Flat cables pass each joint of a robot arm in a rolling loop, and both ends of every loop must be held where they go through a 2 mm aluminium plate. The window there is 10 × 34 mm, and the cables, wound with silicone tape, come through its middle as a bundle 26 mm wide and 4.3 mm thick. This part is the fixed half of the clamp: the other half is a bar 37 mm long and 6 mm thick, with a groove 4 mm deep for the bundle and two M2 × 10 screws 31 mm apart; the loop pulls with a few newtons, there is little height to spare under the arm's blanket, and 28 are needed a year.

The block has to stand beside the bundle, and there the window leaves hardly any plate to stand on. So it bridges the window: it is 47 mm long, and its two foot screws are 41 mm apart, which leaves 2.5 mm of plate between their threads and the opening.

The heads lie on top of the block and within its width, clear of the bar beside it, so the block can be screwed down first and the bar closed afterwards.

The section is 4.5 × 8 mm, which isn't a stock size, so it is milled from a larger 6061 flat bar and sawn to length; all that follows is drilling and tapping in a jig. The width carries the 3.8 mm head of an M2 screw. It also gives the bar's screws their thread: after 6 mm of bar, 4 mm of each goes into the block. They cross at half height, 5 mm from the foot holes, so the two pairs don't meet.

The groove is in the bar, so this face stays flat and the bundle is squeezed by 0.3 mm against it.

The part in FreeCAD (millimetres):

```python
"""Cable clamp block."""

import FreeCAD as App
import Part
from FreeCAD import Vector

# pitch, clear, head, key
THREAD = {2: (0.4, 2.4, 3.8, 1.5), 2.5: (0.45, 2.9, 4.5, 2), 3: (0.5, 3.4, 5.5, 2.5), 4: (0.7, 4.5, 7, 3),
          5: (0.8, 5.5, 8.5, 4), 6: (1, 6.6, 10, 5), 8: (1.25, 9, 13, 6), 10: (1.5, 11, 16, 8), 12: (1.75, 13.5, 18, 10)}
FLEX_WIDE = 24
CLAMP_BLOCK = (4.5, 47)
CLAMP_BAR = (6, 37)
CLAMP_HIGH = 8
CLAMP_WAY = (4, FLEX_WIDE + 2)
CLAMP_SCREW = 2
CLAMP_FEET = 41
CLAMP_SCREWS = 31


def clamp_feet(z=0):
    """From a window's middle; x points away from the joint's axis."""
    return [Vector(-(CLAMP_WAY[0] + CLAMP_BLOCK[0]) / 2, side * CLAMP_FEET / 2, z) for side in (-1, 1)]


def clamp_screws():
    return [Vector(CLAMP_BAR[0] - CLAMP_WAY[0] / 2, side * CLAMP_SCREWS / 2, CLAMP_HIGH / 2) for side in (-1, 1)]


block = Part.makeBox(CLAMP_BLOCK[0], CLAMP_BLOCK[1], CLAMP_HIGH,
                     Vector(-CLAMP_WAY[0] / 2 - CLAMP_BLOCK[0], -CLAMP_BLOCK[1] / 2, 0))
holes = [Part.makeCylinder(THREAD[CLAMP_SCREW][1] / 2, CLAMP_HIGH, foot) for foot in clamp_feet()]
holes += [Part.makeCylinder(CLAMP_SCREW / 2, CLAMP_BAR[0] + CLAMP_BLOCK[0], screw, Vector(-1, 0, 0))
          for screw in clamp_screws()]

result = block.cut(holes)
Part.show(result)
```
